After a trip, a breaker's handle must fall back to off by itself. The spring that does this should give at least 1.5 N·mm with the handle off, and no more than 8 N·mm with it on, because one finger has to work against it.

Take the handle's pivot axis as origin, x forward and y up. The spring surrounds a hub of 4.2 mm diameter that turns with the handle. It has 3.4 mm of length along the axis, beside the handle's drum. One end rests on a fixed post of 2.4 mm diameter at (-4.7, 7.2). The other pushes a 1.4 mm peg on the handle, which stands at (-1.2, 4.5) when off and swings 90° to (-4.5, -1.2) when on. The peg stands 3.4 mm out from the drum, as far as the hub. Apart from the leg to the post, stay within 5.3 mm of the axis.

It works indoors at -5 to 40 °C. We build 500,000 breakers a year, with one spring in each.

A torsion spring fits round the hub, and one end follows the handle. I coil it from 0.4 mm stainless spring wire, which needs no plating, with 4.66 turns at 5 mm mean diameter.

Its rate is 190,000 x 0.4⁴ / (64 x 5 x 4.66) = 3.3 N·mm per radian. Wound up by 30° when fitted, it gives 1.7 N·mm at off. After the 90° swing it gives 6.8 N·mm. The wire then sees 32 x 6.8 / (π x 0.4³), about 1,080 MPa, which spring-hard wire stands.

Winding also tightens the coils. Their bore is 4.6 mm at off and shrinks to about 4.3 mm at on, still free of the 4.2 mm hub. A pitch of 0.45 mm keeps the turns just apart, and the coil is 2.5 mm long.

Both legs are straight, 8.7 and 4 mm long. They run about 1 mm past the centres of post and peg, because they slide there as the handle turns.

With a peg as long as the hub, the handle can't reach on: after about 12° of its swing, the 3.4 mm long peg strikes the leg to the post. The legs lie 2.1 mm apart along the axis, with the peg's own leg beside the drum, so I ask the handle's designer to shorten the peg to 1.8 mm. It then passes the post's leg with at least 0.3 mm to spare, and still holds its own leg wherever the coil sits in its 3.4 mm.

Nothing on the handle keeps the coil there. The case's fixed boss, which faces the end of the hub, is also 4.2 mm in diameter, so the coil can slide 1.5 mm further, over the boss, and its leg can slip off the shortened peg. I therefore ask the case's designer for a boss of 6 mm diameter. It then stops the 5.4 mm wide coil 3.6 mm from the drum, where the peg's leg reaches 3.6 - 2.1 = 1.5 mm out, still on the 1.8 mm peg. The spring below is drawn for this peg and this boss, and works only with both.

CAD program (CadQuery, mm):

```python
"""Handle spring."""

from math import acos, atan2, cos, degrees, hypot, radians, sin
import cadquery as cq

OFF = -45
DRUM_PEG = (-4, 2.3)
SPRING_POST = (-4.7, 7.2)


def polar(r, angle, z=0):
    return cq.Vector(r * cos(radians(angle)), r * sin(radians(angle)), z)


def bearing(point):
    return degrees(atan2(point[1], point[0])) % 360


def wrap(point, reach, end):
    """Where a coil's first (end = 1) or last leg (-1) leaves it, to pass a point that lies so far out from the axis."""
    return bearing(point) + end * degrees(acos(reach / hypot(*point)))


HANDLE_SPRING = dict(wire=0.4, r=2.5, pitch=0.45, legs=(8.7, 4),
                     angles=(wrap(SPRING_POST, 3.85, 1), wrap(DRUM_PEG, 3.4, -1) + OFF + 1800))


def wound(wire, r, pitch, angles, legs):
    rise = pitch * (angles[1] - angles[0]) / 360
    coil = cq.Wire.makeHelix(pitch, rise, r).rotate(cq.Vector(0, 0, 0), cq.Vector(0, 0, 1), angles[0])
    roots = polar(r, angles[0]), polar(r, angles[1], rise)
    tips = roots[0] + polar(legs[0], angles[0] - 90), roots[1] + polar(legs[1], angles[1] + 90)
    path = cq.Wire.assembleEdges([
        cq.Edge.makeLine(tips[0], roots[0]),
        *coil.Edges(),
        cq.Edge.makeLine(roots[1], tips[1]),
    ])
    return (
        cq.Workplane(cq.Plane(origin=tips[0], xDir=(0, 0, 1), normal=roots[0] - tips[0]))
        .circle(wire / 2)
        .sweep(path, transition="transformed")
    )


result = wound(**HANDLE_SPRING)
```
